Please design the top cover of a floating pool-cleaner module. It closes the hull over the water mechanism and is the face the owner sees.

Datum: rim plane z=0, x from tail to nose, y from the centreline, in mm. The cover stands on the base at z=0 and fits inside a frame. Their seam runs, on each side, through (7,51.4), (38,60.5), (63.5,97.5), (99,99), (221,80), (246,66), (261,49.5), (291,38), (318,21.5) and (330.8,0), where the nose is rounded to 18 mm. Aft of the seam the cover is the module's outer wall, from (7,51.4) to (-4.5,35) and straight across the tail. Between x=99 and 221 the cover's flank is the inner wall of an open window.

Base posts offer screw seats at z=8, at (80,±68) and (258,±24), each with a 7.4 mm centring rim 1.5 mm high, for ST3.5×13 screws from below. A hose nut, 41.6 mm across, leaves at the tail on the axis z=-2. The gear case under the cover reaches z=38.2 at (176,0).

Foam inside pushes up with 9 N. Full sun and chlorinated water for three seasons; 20,000 a year.

Sun and looks decide the material: ASA keeps its colour and toughness outdoors. The load is small, so a 2.5 mm wall is enough, and the curved spine stiffens it.

The spine is about 42 mm high, which leaves its inner face just clear of the gear case at 38.2 mm. From there the surface falls through hollow coves to the wings and the steep window flanks. All walls lean inward as they rise, so the cover leaves a two-part mould that parts at the rim.

Four 7 mm bosses hang from the ceiling to z = 8 and enter the centring rims on the base. Their 2.8 mm holes are cored, and no screw shows from above. The tail has a 44 mm arch, 1.2 mm clear of the nut all round.

A badge panel of about 121 by 35 mm stands 1 mm proud on the spine. It is hollowed behind, so that the wall stays even and doesn't sink.

The part in build123d (millimetres):

```python
"""Cover."""

import functools
import math
from build123d import *

WALL = 2.5
DRAFT = 1.0
BORE_DRAFT = 0.6
SEAM_DRAFT = 0.6
RIM_ROUND = 3.5
SEAM_ROUND = 0.6
DECK = [(-15, 36, 30, 20, 34), (15, 39, 30, 20, 35), (45, 41, 30, 21, 36), (75, 42, 29, 22, 36.5), (105, 42, 28, 23, 36),
        (135, 42, 27, 24, 35), (165, 41.5, 25.5, 25, 33), (195, 41, 23.5, 26, 31.5), (225, 40, 21.5, 27, 30), (250, 39, 19, 28, 29),
        (275, 35.5, 16, 28, 27.5), (300, 28, 13, 28, 23.5), (322, 19.5, 11, 27, 17.5), (344, 12, 10, 26, 12), (366, 6, 10, 26, 6.5)]
WING_SLOPE = math.tan(math.radians(10))
SPINE_RADIUS, SPINE_EASE = 260, 1.2
HALF_SPAN = 185
OUTLINE = [(-4.5, 35, 5, 9), (91.5, 172.5, 8, 6), (210, 118.5, 40, 6), (270, 105.5, 10, 6), (319, 42, 60, 6), (361, 0, 10, 6)]
TAIL_LEAN = 6
SEAM_TAIL = [(x, y, radius, SEAM_DRAFT) for x, y, radius in [(-20, 43.5, 0), (38, 60.5, 1.5), (63.5, 97.5, 1.5)]]
SEAM_NOSE = [(x, y, radius, SEAM_DRAFT) for x, y, radius in [(246, 66, 25), (261, 49.5, 8), (291, 38, 110), (318, 21.5, 70), (336.5, 0, 18)]]
WINDOW = [(99, 99), (112.5, 129.5), (221, 87.5), (221, 80)]
FLANK = [(50, 100, 22.5, 106), (260, 62.5, 18.5, 74)]  # x; y and z of the crease; y of the foot
FLANK_BULGE = 1.2
BADGE_X, BADGE_LENGTH, BADGE_WIDTH, BADGE_HEIGHT = 96.5, 121, 35, 1.0
TAIL_OPENING_D = 44
PILOT_D = 2.8
BOSS_D = 7
COVER_SCREWS, COVER_SEAT_Z = [(80, -68), (80, 68), (258, -24), (258, 24)], 8
INLET_Z = -2


def taper(length, angle=DRAFT):
    return abs(length) * math.tan(math.radians(angle))


def cone(d, z0, z1, at=(0, 0), angle=DRAFT):
    """An upright round that is d across at z0 and narrows toward z1; a negative angle widens it."""
    plane = Plane((*tuple(at)[:2], z0), x_dir=(1, 0, 0), z_dir=(0, 0, z1 - z0))
    if not angle:
        return Solid.make_cylinder(d / 2, abs(z1 - z0), plane)
    return Solid.make_cone(d / 2, d / 2 - taper(z1 - z0, angle), abs(z1 - z0), plane)


def turned(profile, axis=Axis.Z):
    """A solid of revolution from (radius, place along the axis) points, about Z or X."""
    points = [(r, 0, s) if axis == Axis.Z else (s, r, 0) for r, s in profile]
    return Solid.revolve(Face(Wire.make_polygon(points)), 360, axis)


def pilot_hole(at, z_mouth, z_floor):
    """A cored hole for a tapping screw, with its lead-in."""
    way, r = math.copysign(1, z_floor - z_mouth), PILOT_D / 2
    return turned([(0, z_mouth), (r + 0.5, z_mouth), (r, z_mouth + way * 0.6), (r - taper(z_floor - z_mouth, BORE_DRAFT), z_floor), (0, z_floor)]).moved(Location(tuple(at)[:2]))


def moved_in(points, distances):
    """The corners of a clockwise polygon whose sides have each moved inward by their distance."""
    normals = [Vector(b[1] - a[1], a[0] - b[0]).normalized() for a, b in zip(points, points[1:] + points[:1])]
    corners = []
    for k, point in enumerate(points):
        m, n, p, q = normals[k - 1], normals[k], distances[k - 1], distances[k]
        turn = m.X * n.Y - m.Y * n.X
        corners.append(Vector(point[0] + (p * n.Y - q * m.Y) / turn, point[1] + (q * m.X - p * n.X) / turn))
    return corners


def both_sides(half, closing_lean):
    """A whole outline from its left half."""
    leans = [row[3] for row in half]
    right = [(x, -y, radius, lean) for (x, y, radius, _), lean in zip(half, [closing_lean] + leans) if y]
    left = half if half[-1][1] else half[:-1] + [(*half[-1][:3], leans[-2])]
    return left + right[::-1]


def leaning(outline, z0, z1, inset=0.0, way=1):
    """A prism on an outline, whose walls lean in as they leave z = 0 upward (way = 1) or downward (-1); inset moves all walls inward."""
    points, leans = [row[:2] for row in outline], [math.radians(row[3]) for row in outline]
    low, high = ([corner + Vector(0, 0, z) for corner in moved_in(points, [inset / math.cos(a) + way * z * math.tan(a) for a in leans])] for z in (z0, z1))
    walls = [[low[k - 1], low[k], high[k], high[k - 1]] for k in range(len(low))]
    prism = Solid(Shell([Face(Wire.make_polygon(corners)) for corners in [low, high, *walls]])).fix()
    for k, row in enumerate(outline):
        if row[2]:
            convex = (low[k] - low[k - 1]).cross(low[(k + 1) % len(low)] - low[k]).Z < 0
            edge = min(prism.edges(), key=lambda e: (e.center() - (low[k] + high[k]) / 2).length)
            prism = prism.fillet(max(row[2] + (-inset if convex else inset), 0.6), [edge])
    return prism


def with_mirror(solid):
    return [solid, solid.mirror(Plane.XZ)]


def section_height(row, y, slope, crown_radius):
    """Height of a deck section: the crown in the middle, a cove, then the sloping wing."""
    _, crown, half, cove, wing = row
    past = abs(y) - half
    past = max(past, 0) if abs(past) > SPINE_EASE else (past + SPINE_EASE) ** 2 / (4 * SPINE_EASE)
    share = max(1 - past / cove, 0) ** 2
    return share * (crown - y * y / (2 * crown_radius)) + (1 - share) * (wing - slope * abs(y))


def sculpted(rows, slope, crown_radius, inset, way):
    """All that lies between the face lofted through these sections and a plane beyond the rim; inset moves that face inward."""
    usual = sum(row[2] for row in rows) / len(rows)
    steps = [usual / 3, usual * 2 / 3] + [usual + step for step in (-4, -1.5, 0, 1.5, 4, 9, 15, 22, 30, 40, 60)] + [HALF_SPAN]
    steps = [-step for step in steps[::-1]] + [0] + steps
    height = functools.partial(section_height, slope=slope, crown_radius=crown_radius)
    sections = []
    for k, row in enumerate(rows):
        x, before, after, points = row[0], rows[max(k - 1, 0)], rows[min(k + 1, len(rows) - 1)], []
        for step in steps:
            y = step + (row[2] - usual) * math.copysign(1, step) * (1 - max(1 - abs(step) / (1.3 * usual), 0) ** 2)
            across = (height(row, y + 1) - height(row, y - 1)) / 2
            along = (height(after, y) - height(before, y)) / (after[0] - before[0])
            points.append(Vector(x, y, way * (height(row, y) - inset * math.hypot(1, across, along))))
        back = [points[-1], Vector(x, points[-1].Y, -way * 40), Vector(x, points[0].Y, -way * 40), points[0]]
        sections.append(Wire([Edge.make_spline(points, parameters=steps), *(Edge.make_line(a, b) for a, b in zip(back, back[1:]))]))
    return Solid.make_loft(sections)


@functools.cache
def deck(inset=0.0):
    return sculpted(DECK, WING_SLOPE, SPINE_RADIUS, inset, 1)


def ceiling(at):
    """The height of the deck's inner face over a point."""
    return max(point.Z for point, _ in deck(WALL).find_intersection_points(Axis((*at, 0), (0, 0, 1))))


def sharp_edges(solid):
    """The edges above the rim at which a solid's faces meet at an angle."""
    normals = {}
    for face in solid.faces():
        for edge in face.edges():
            normals.setdefault(edge, []).append(face.normal_at(edge @ 0.5))
    return [edge for edge, pair in normals.items() if (edge @ 0.5).Z > 0.1 and pair[0].get_angle(pair[-1]) > 12]


def main_face(solid):
    """A solid's largest sculpted face."""
    return solid.faces().filter_by(GeomType.BSPLINE).sort_by(SortBy.AREA)[-1]


@functools.cache
def upper_skin(inset=0.0):
    """Cover and frame as one body; with an inset, the room inside it."""
    with BuildPart() as skin:
        add(leaning(both_sides(OUTLINE, TAIL_LEAN), -1 if inset else 0, 50, inset))
        add(deck(inset), mode=Mode.INTERSECT)
        if not inset:
            fillet(main_face(skin.part).edges(), RIM_ROUND)
    return skin.part


def flank(inset=0.0):
    """What is cut from the cover's left side, along the window."""
    sections = []
    for x, crease_y, crease_z, foot_y in FLANK:
        crease, foot = Vector(x, crease_y, crease_z), Vector(x, foot_y, 0)
        up = (crease - foot).normalized()
        out = Vector(0, up.Z, -up.Y)
        low, high = foot - up * 4 - out * (0.6 + inset), crease + up * 4 - out * (1 + inset)
        back = [high, high + Vector(0, 0, 15), Vector(x, 130, high.Z + 15), Vector(x, 130, low.Z), low]
        arc = Edge.make_three_point_arc(low, (crease + foot) / 2 + out * (FLANK_BULGE - inset), high)
        sections.append(Wire([arc, *(Edge.make_line(a, b) for a, b in zip(back, back[1:]))]))
    return Solid.make_loft(sections, ruled=True)


def cover_body(inset=0.0):
    """The cover as a solid; with an inset, the room inside it."""
    past_flank = [(WINDOW[0][0] + 20, WINDOW[0][1] + 1, 0, SEAM_DRAFT), (WINDOW[3][0] - 10, WINDOW[3][1] + 5.5, 0, SEAM_DRAFT)]
    with BuildPart() as body:
        add(upper_skin(inset))
        add(leaning(both_sides(SEAM_TAIL + past_flank + SEAM_NOSE, DRAFT), -2, 50, inset), mode=Mode.INTERSECT)
        add(with_mirror(flank(inset)), mode=Mode.SUBTRACT)
        if not inset:
            fillet(sharp_edges(body.part), SEAM_ROUND)
    return body.part


def tail_opening(way):
    """The gap round the hose nut: an arch in the cover (way = 1), a U in the base (-1)."""
    r, plane = TAIL_OPENING_D / 2, Plane.YZ.offset(OUTLINE[0][0] - 3)
    with BuildPart() as opening:
        with BuildSketch(plane):
            with Locations((0, INLET_Z)):
                Circle(r)
            if way < 0:
                Polygon((-r + 0.3, INLET_Z - 3), (r - 0.3, INLET_Z - 3), (r + 0.4, 0), (-r - 0.4, 0), align=None)
            split(bisect_by=Plane.XZ, keep=Keep.BOTTOM if way > 0 else Keep.TOP)
        extrude(amount=12)
    return opening.part


def badge(inset=0.0):
    """The raised panel on the spine; with an inset, the hollow behind it."""
    with BuildPart() as panel:
        with BuildSketch(Plane.XY.offset(DECK[0][4] - inset)):
            with Locations((BADGE_X, 0)):
                SlotOverall(BADGE_LENGTH + 1.5 - 2 * inset, BADGE_WIDTH + 1.5 - 2 * inset)
        extrude(amount=12, taper=5)
        add(deck(inset - BADGE_HEIGHT), mode=Mode.INTERSECT)
    return panel.part


with BuildPart() as inside:
    add([cone(BOSS_D, COVER_SEAT_Z, 45, at, -BORE_DRAFT) for at in COVER_SCREWS])
    add([pilot_hole(at, COVER_SEAT_Z, ceiling(at)) for at in COVER_SCREWS], mode=Mode.SUBTRACT)
    add(deck(WALL / 2), mode=Mode.INTERSECT)
with BuildPart() as cover:
    add(cover_body())
    add(badge())
    add(cover_body(WALL), mode=Mode.SUBTRACT)
    add(badge(WALL), mode=Mode.SUBTRACT)
    add(inside.part)
    add(tail_opening(1), mode=Mode.SUBTRACT)

result = cover.part
```
